Two forward-looking ultrasonic sensors in 16 mm snap-in rubber sleeves, made for a 3 mm wall and cut to a face that leans back 32°, need a weatherproof housing on top of a mower's floating shell, 4,000 times a year. From the ground under the rear axle (x rearward, z up) the sensors sit at y ±94, z 272, and the housing stands on a shelf at z 240, which climbs behind x −202 to z 251.5 at x −175, with 4.2 mm screws from below at (−305, ±150.5) and (−225, ±150.5). Between the sensors stands a fixed console, 104 mm wide with its front at x −296 and its top at z 264; the shell moves 15 mm rearward in a collision and swings by 0.9° about x −60, and nothing may touch the console.

It stays in the sun and gets hosed, so it is moulded in ASA with 3 mm walls, which also suit the sensors' sleeves. Two pods flank the console, and a low bridge ahead of it joins them, so one moulding sets both sensors in line.

The collision travel places the bridge. Its rear edge lies at x −313, 17 mm ahead of the console, so 2 mm remain when the shell is pushed fully back. The pods' inner walls start at least 60 mm from the middle, 8 mm outside the console. The swing uses about 4 mm of that at the console's front.

The pods' front faces slope back, but the sensors look straight ahead, so two slides core their 16 mm holes along x. Four bosses reach down from the roof to the shelf and take the screws from below, which leaves no hole on top for water to enter.

CAD program (FreeCAD, mm):

```python
"""Sensor cover."""

import math
import FreeCAD as App
import Part
from FreeCAD import Vector

WALL = 3
BOSS = 9
PILOT = 3.3
COWL_DECK = 176
COWL_SHELF = 240
ARM_TOP = 217
FLANK = 412  # the housing's sloping flanks lie at |y| + z = FLANK
POD_TOP, POD_NOSE, POD_FOOT, POD_INNER = 286, -325.5, -394, 60
POD_SEAM = [(-202, COWL_SHELF), (-175, 251.5)]
SONAR_Y, SONAR_Z, SONAR_D = 94, 272, 16
POD_SCREWS = [(x, s * y) for x, y in ((-305, 150.5), (-225, 150.5)) for s in (-1, 1)]
BRIDGE_END = -313
CONSOLE_TOP = 264


def lean(height, degrees=1):
    return abs(height) * math.tan(math.radians(degrees))


def sketch(points, inset=0, least=0.5):
    """A face through corners (x, y) or (x, y, radius), drawn in by inset."""
    spots = [Vector(p[0], p[1], 0) for p in points]
    hand = math.copysign(1, sum(a.cross(b).z for a, b in zip(spots, spots[1:] + spots[:1])))
    corners = []
    for k, spot in enumerate(spots):
        u = (spot - spots[k - 1]).normalize()
        v = (spots[(k + 1) % len(spots)] - spot).normalize()
        turn = math.atan2(u.cross(v).z, u.dot(v))
        tip = spot + Vector(0, 0, hand).cross(u + v) * (inset / (1 + u.dot(v)))
        r = points[k][2] if len(points[k]) > 2 else 0
        if r:
            r = max(r - inset * hand * math.copysign(1, turn), least)
            run = r * math.tan(abs(turn) / 2)
            middle = tip + (v - u).normalize() * (r * (1 / math.cos(turn / 2) - 1))
            corners.append((tip - u * run, middle, tip + v * run))
        else:
            corners.append((tip,))
    edges = []
    for corner, following in zip(corners, corners[1:] + corners[:1]):
        if len(corner) == 3:
            edges.append(Part.Arc(*corner).toShape())
        edges.append(Part.makeLine(corner[-1], following[0]))
    return Part.Face(Part.Wire(edges))


def peg(at, root, tip, d, draft=1):
    """A round boss or core pin, d across at its tip."""
    return Part.makeCone(d / 2, d / 2 + lean(root - tip, draft), abs(root - tip),
                         Vector(at[0], at[1], tip), Vector(0, 0, math.copysign(1, root - tip)))


def pegs(places, root, tip, d, draft=1):
    return [peg(at, root, tip, d, draft) for at in places]


def rod(start, end, d):
    way = end - start
    return Part.makeCylinder(d / 2, way.Length, start, way)


def side_slab(points, inset=0, half=400):
    """A side view (x, z) run across the mower."""
    face = sketch(points, inset)
    face.Placement = App.Placement(Vector(0, -half, 0), App.Rotation(Vector(1, 0, 0), 90))
    return face.extrude(Vector(0, 2 * half, 0))


def end_slab(points, inset=0, start=-700, end=300):
    """An end view (y, z) run along the mower."""
    face = sketch(points, inset)
    face.Placement = App.Placement(Vector(start, 0, 0), App.Rotation(Vector(1, 1, 1), 120))
    return face.extrude(Vector(end - start, 0, 0))


def flanks(inset=0):
    return end_slab([(-FLANK + 100, 100), (FLANK - 100, 100), (FLANK - 320, 320), (-FLANK + 320, 320)], inset)


def pod_skin(wall):
    side = [(POD_FOOT, COWL_DECK), (-90, COWL_DECK), (-90, ARM_TOP), (-262, POD_TOP, 110), (POD_NOSE, POD_TOP, 2)]
    valley = [(-POD_INNER, 225), (POD_INNER, 225), (POD_INNER + 10, 295), (-POD_INNER - 10, 295)]
    bridge = [(BRIDGE_END, 226), (-60, 226), (-60, 294), (-400, 294), (-400, CONSOLE_TOP), (BRIDGE_END - 1.5, CONSOLE_TOP)]
    skin = side_slab(side, wall).common(flanks(wall))
    skin = skin.cut(end_slab(valley, -wall).common(side_slab(bridge, -wall)))
    return skin.removeSplitter()


def sonar_hole(side):
    """Side core."""
    return rod(Vector(-360, side * SONAR_Y, SONAR_Z), Vector(-318, side * SONAR_Y, SONAR_Z), SONAR_D)


def sensor_cover_blank():
    seam = [(-420, 150), (-60, 150), (-60, 301), *[(x - 1, z) for x, z in reversed(POD_SEAM)], (-420, COWL_SHELF)]
    piece = pod_skin(0)
    piece = piece.cut(pod_skin(WALL).cut(pegs(POD_SCREWS, 300, COWL_SHELF - 1, BOSS - 1, 0.5)))
    piece = piece.cut(side_slab(seam))
    piece = piece.cut(pegs(POD_SCREWS, COWL_SHELF - 1, COWL_SHELF + 17, PILOT - 0.1, 0.5))
    return piece.removeSplitter()


blank = sensor_cover_blank()
side_cores = [sonar_hole(-1), sonar_hole(1)]

result = blank.cut(side_cores).removeSplitter()
Part.show(result)
```
